Between its two fork slots a pallet robot has a long, narrow spine. Design its cover, which is also the deck for the pallet's middle runner.

Datum: the robot's centre at floor level, x to the rear.
- Two walls with outer faces at y ±54 carry it at z 167; its top is to be at z 170.
- It runs from the front deck at x −330 to the rear end at x 630. The spine's end plate there is 239 wide, its top corners rounded to 6.
- Cross ties take M4 screws at x −115 and 595, y ±25.
- A sensor looks up at x −115, y 0, through a 20 hole.
- Rails and carriages lie outside the walls, to y ±94, and need shielding from above. A moving cable carrier reaches y ±123.5, z 135.
- Forks pass at y ±137. At x 538 a roller on each reaches in to y ±125.5, and moves up and down past the cover as the fork lifts and sinks.

The runner is 145 wide and brings 4.4 kN. 400 a year.

The runner is wider than the two walls, so its 4.4 kN goes straight down through the sheet into them. The cover hardly bends and can be thin: 3 mm DC01, laser cut and bent to a channel.

It reaches well past the walls, to 246 overall, and so roofs rails and carriages on both sides. That leaves 14 to the passing forks, but only 2.5 to their rollers, so the legs must not splay. The overhang of 69 would be limp as a flat sheet. Legs 32 deep stiffen its edges and close the gap above the rails. They end at z 138, 3 above the cable carrier.

Inside, the channel is 240 wide and slips over the end plate with 0.5 a side. The bends have an inside radius of 4. Four countersunk M4 screws lie flush in the top, so a runner lies flat over them, and the cover lifts off for work on what lies in the spine.

CAD program (CadQuery, mm):

```python
"""Spine cover."""

import cadquery as cq

LENGTH = 1260
HEIGHT = 170
END = LENGTH / 2
DECK_T = 3
LIP_Z = 138
FORK_Y, SLOT_W, SLOT_X = 220, 194, -330
SPINE_Y = FORK_Y - SLOT_W / 2
PALLET_SENSOR_X = -115
SIDES = (-1, 1)
TIE_X = (PALLET_SENSOR_X, 595)
TIE_PITCH = 50
SPINE_SCREWS = [(x, s * TIE_PITCH / 2) for x in TIE_X for s in SIDES]


def rounded_bar(width, height, r):
    """A bar along the spine, standing on the lip height, with its two long top edges rounded."""
    return (
        cq.Workplane("XY", origin=(SLOT_X, 0, LIP_Z))
        .box(END - SLOT_X, width, height, centered=(False, True, False))
        .edges("|X and >Z")
        .fillet(r)
    )


def make_spine_cover():
    r = DECK_T + 1
    outside = rounded_bar(2 * SPINE_Y, HEIGHT - LIP_Z, r + DECK_T)
    inside = rounded_bar(2 * (SPINE_Y - DECK_T), HEIGHT - LIP_Z - DECK_T, r)
    return (
        outside.cut(inside)
        .faces(">Z")
        .workplane(origin=(0, 0, HEIGHT))
        .pushPoints([(PALLET_SENSOR_X, 0)])
        .hole(20, DECK_T)
        .faces(">Z")
        .workplane(origin=(0, 0, HEIGHT))
        .pushPoints(SPINE_SCREWS)
        .cskHole(4.5, 9, 90, DECK_T)  # ISO 10642, M4
    )


result = make_spine_cover()
```
